This piece joins a propeller to the rotating top of an electric motor on a drone. The rotor turns anticlockwise seen from above, at up to 7,000 rpm, with 0.36 N m and 19 N of lift. Drag must never loosen the propeller's nut.

Heights run from the motor's flat top, which is 25 mm across. Its 5 mm shaft stands 3 mm proud in the middle, and three M2.5 threads, 4.5 mm deep, lie on a 16 mm circle. The screws are button heads, 4.7 mm across and 6 mm long.

The propeller has a hub 18 mm across and 7 mm thick, with a 6.1 mm bore. A 1.6 mm washer and an M6 × 1 nylon-insert nut, up to 8 mm high, hold it down. Propellers are changed in the field, so the piece stays on the motor. 120 a year.

Pilot bore, seat and stud share one axis, and a propeller at 7,000 rpm shows any error. I turn the piece from 7075-T6 bar.

A 5 mm pilot bore, 4.5 mm deep, centres it on the shaft and clears the shaft's end by 1.5 mm. The flange is 23 mm across and 2 mm thick, so a 6 mm screw reaches 4 mm into the motor. Each screw carries 0.36 / 0.008 / 3 = 15 N.

The propeller seats on an 18 mm boss, 7 mm up, as wide as its hub. The screw circle runs under that boss, so three 5 mm notches let the heads down to the flange.

The stud is 6 mm and ends at 24 mm. Propeller, washer and the highest nut reach 23.6 mm, so the stud passes right through the nylon insert. The thread covers only the top 10 mm and starts at the propeller's upper face, so the bore rides on plain shank. On an anticlockwise rotor, drag tightens a right-hand thread.

The model, in OpenSCAD:

```openscad
// Propeller adapter RH. The stud has a right-hand thread, which drag tightens on an anticlockwise rotor. The thread is not modelled.

$fn = 96;

M25_CLEAR = 2.9;
LEAD_IN = 0.3;
MOTOR_SHAFT = 5;
ADAPTER_D = 23;
ADAPTER_FLANGE = 2;
ADAPTER_PCD = 16;
ADAPTER_BOSS = 18;
ADAPTER_SEAT = 7;
ADAPTER_PILOT = 4.5;
ADAPTER_NOTCH = 5;
STUD_D = 6;
STUD_TOP = 24;
ADAPTER_HOLES = 3;
eps = 0.01;

pilot_r = MOTOR_SHAFT / 2;
stud_r = STUD_D / 2;

module slot(separation, width) {
    hull()
        for (x = [-separation / 2, separation / 2])
            translate([x, 0]) circle(d = width);
}

difference() {
    rotate_extrude()
        polygon([
            [0, ADAPTER_PILOT + 0.3 * MOTOR_SHAFT],
            [pilot_r, ADAPTER_PILOT],
            [pilot_r, LEAD_IN],
            [pilot_r + LEAD_IN, 0],
            [ADAPTER_D / 2, 0],
            [ADAPTER_D / 2, ADAPTER_FLANGE],
            [ADAPTER_BOSS / 2, ADAPTER_FLANGE],
            [ADAPTER_BOSS / 2, ADAPTER_SEAT],
            [stud_r, ADAPTER_SEAT],
            [stud_r, STUD_TOP - 2 * LEAD_IN],
            [stud_r - 2 * LEAD_IN, STUD_TOP],
            [0, STUD_TOP]
        ]);

    for (k = [0 : ADAPTER_HOLES - 1])
        rotate([0, 0, 360 * k / ADAPTER_HOLES]) {
            translate([ADAPTER_PCD / 2, 0, -eps])
                cylinder(d = M25_CLEAR, h = ADAPTER_FLANGE + 2 * eps);

            // notches for the screw heads
            translate([(ADAPTER_PCD + ADAPTER_NOTCH) / 2, 0, ADAPTER_FLANGE])
                linear_extrude(ADAPTER_SEAT)
                    slot(ADAPTER_NOTCH, ADAPTER_NOTCH);
        }
}
```
